A small servo motor drives its gear train through this pinion, at about 30,000 rpm and with up to 0.49 mN m when stalled. The shaft is 0.8 mm across with a flat leaving 0.6 mm, and the flat runs for 1.7 mm up to the shaft's end; taking the flat's lower end as zero, the mating wheel lies between 0.7 and 1.5 mm, has 32 teeth of module 0.15 at 20 degrees, shifted in by 0.25 module, and must be driven at 2.9:1. The axes stand 3.25 mm apart, which includes 0.025 mm of spare room for the pinion's fit and the motor's play. Nothing else comes within 1.5 mm of the axis below the wheel. 500,000 are needed a year, running in grease inside a closed case.

32 / 2.9 gives 11 teeth. They are shifted out by 0.25 module to reduce undercut, and drawn for 3.225 mm centres so that the pinion can swell on the shaft without jamming the mesh.

The load is tiny: 0.49 mN m at 0.8 mm radius is 0.6 N. Plain PA6, moulded, is enough, and it stretches over the shaft without a separate fastener. The bore is 0.78 mm with 0.58 across the flat, so it grips all round while the flat carries the torque. About 0.31 mm of wall remains under the tooth roots.

The bore's last 0.5 mm is fully round, so that pin gauges can check it. A lead-in at the other end starts the shaft.

A hub 2.6 mm across and 0.4 high sits below the wheel with 0.3 mm to spare. It gives the gates a place away from the teeth.

CAD program (CadQuery, mm):

```python
"""Motor pinion."""

from math import acos, cos, degrees, pi, radians, sin, tan
import cadquery as cq

DECK_Z, DECK = 12.1, 0.8
LEAD_IN = 0.15
MODULE, TEETH, SHIFT = 0.15, 11, 0.25  # shift: modules, out on the pinion
PRESSURE_ANGLE = 20
PINION_ADDENDUM, WHEEL_ADDENDUM, ROOT_PLAY = 1, 0.9, 0.2  # modules
BACKLASH = 0.1  # modules, in each mesh
SEAT_Z = DECK_Z - DECK
MOTOR_SHAFT, MOTOR_FLAT, MOTOR_SHAFT_OUT = 0.8, 0.6, 3.2
MOTOR_PINION_Z, PINION_HUB, PINION_HUB_HIGH, PINION_PRESS = 12.8, 2.6, 0.4, 0.02  # the flat drives it; the first wheel lies over its hub
PINION_LONG, PINION_ROUND = SEAT_Z + MOTOR_SHAFT_OUT - MOTOR_PINION_Z, 0.5  # the top of its bore is fully round, for the pin gauges


def polar(r, angle):
    return r * cos(radians(angle)), r * sin(radians(angle))


def flatted(d, across):
    """A shaft's section with one flat, toward +X."""
    return cq.Sketch().circle(d / 2).push([(across, 0)]).rect(d, d, mode="s").reset()


def gear_outline(module, teeth, shift, addendum, dedendum, turn):
    """Involute teeth with round roots; one tooth points along turn."""
    pressure = radians(PRESSURE_ANGLE)
    pitch = module * teeth / 2
    base, tip, root = pitch * cos(pressure), pitch + module * (addendum + shift), pitch - module * (dedendum - shift)
    foot = root + 0.25 * module
    start = max(base, foot)
    halfway = 0.6 * start + 0.4 * tip
    at_base = (pi / 2 + 2 * shift * tan(pressure) - BACKLASH / 2) / teeth + tan(pressure) - pressure
    step = 360 / teeth

    def flank(r, side, middle):
        roll = acos(min(base / r, 1))
        return polar(r, middle + side * degrees(at_base - tan(roll) + roll))

    outline = cq.Workplane("XY").moveTo(*flank(start, -1, turn))
    for k in range(teeth):
        middle = turn + k * step
        outline = (
            outline
            .threePointArc(flank(halfway, -1, middle), flank(tip, -1, middle))
            .threePointArc(polar(tip, middle), flank(tip, 1, middle))
            .threePointArc(flank(halfway, 1, middle), flank(start, 1, middle))
            .threePointArc(polar(root, middle + step / 2), flank(start, -1, middle + step))
        )
    return outline.close()


hub = cq.Workplane("XY").circle(PINION_HUB / 2).extrude(PINION_HUB_HIGH)
bore = (
    cq.Workplane("XY")
    .placeSketch(flatted(MOTOR_SHAFT - PINION_PRESS, MOTOR_FLAT - PINION_PRESS))
    .extrude(PINION_LONG)
)
round_bore = (
    cq.Workplane("XY", origin=(0, 0, PINION_LONG))
    .circle((MOTOR_SHAFT - PINION_PRESS) / 2)
    .extrude(-PINION_ROUND)
)
lead_in = cq.Solid.makeCone((MOTOR_SHAFT + LEAD_IN) / 2, MOTOR_FLAT - MOTOR_SHAFT / 2, LEAD_IN)

result = (
    gear_outline(MODULE, TEETH, SHIFT, PINION_ADDENDUM, WHEEL_ADDENDUM + ROOT_PLAY, 180)
    .extrude(PINION_LONG)
    .union(hub)
    .cut(bore)
    .cut(round_bore)
    .cut(cq.Workplane(obj=lead_in))
)
```
